Under a rover's floor a balance bar swings on two ball bearings round a hollow post. An M8 bolt with a 13 mm head comes up from below through the post and must clamp the bearings' inner rings with up to 10 kN. This part passes that force from the bolt's head to the lower ring, which has a 15 mm bore and is about 20 mm across its shoulder. The post ends 1 mm inside that ring. The outer ring and its circlip, open to 27 mm, turn with the bar and must not be touched. The place is dusty, and two parts are needed a year.

The bolt's head is smaller than the bearing's bore, so something must bridge the step. A plain turned ring does it. I use stainless 303, which cuts cleanly and needs no coating in the dust.

The outside is 19 mm: wide enough to press on the inner ring all round, yet inside its 20 mm shoulder, so it stays off the seal and the turning outer ring. The contact band is about 70 mm² after the edge breaks, which gives 10 kN / 70 mm² = 143 MPa.

Thickness is 6 mm. Shear round the bolt's head is then 10,000 / (π x 13 x 6) = 41 MPa. Bending is far worse, and it sets the thickness. The head presses on a mean circle of about 11 mm and the ring pushes back on one of about 17.1 mm, a lever of 3.05 mm. This twists the washer's 5.3 x 6 mm section with 10,000 x 3.05 / 2π = 4,850 N mm, which makes 6 x 4,850 / (5.3 x 6²) = 153 MPa, while 303 yields at little over 200 MPa. A 3 mm washer would see 610 MPa: it would dish and the bolt would lose its clamp force. With 6 mm the M8 x 50 bolt still reaches 1.8 mm past its nut. The 8.4 mm bore clears the M8 bolt and keeps the washer nearly central. Because the post stops 1 mm short, the flat face meets the ring first and the clamp force really reaches the bearings.

The model, in OpenSCAD:

```openscad
// Post washer.

$fn = 96;

POST_COLLAR = 19;
POST_WASHER_T = 6;

outside = POST_COLLAR;
bore = 8.4;
length = POST_WASHER_T;
edge = 0.3;  // lead-in chamfers

// A ring about z, with a chamfer on every corner.
module turned(outside, bore, length, edge) {
    rotate_extrude()
        polygon([
            [bore / 2 + edge, 0],
            [outside / 2 - edge, 0],
            [outside / 2, edge],
            [outside / 2, length - edge],
            [outside / 2 - edge, length],
            [bore / 2 + edge, length],
            [bore / 2, length - edge],
            [bore / 2, edge]
        ]);
}

turned(outside, bore, length, edge);
```
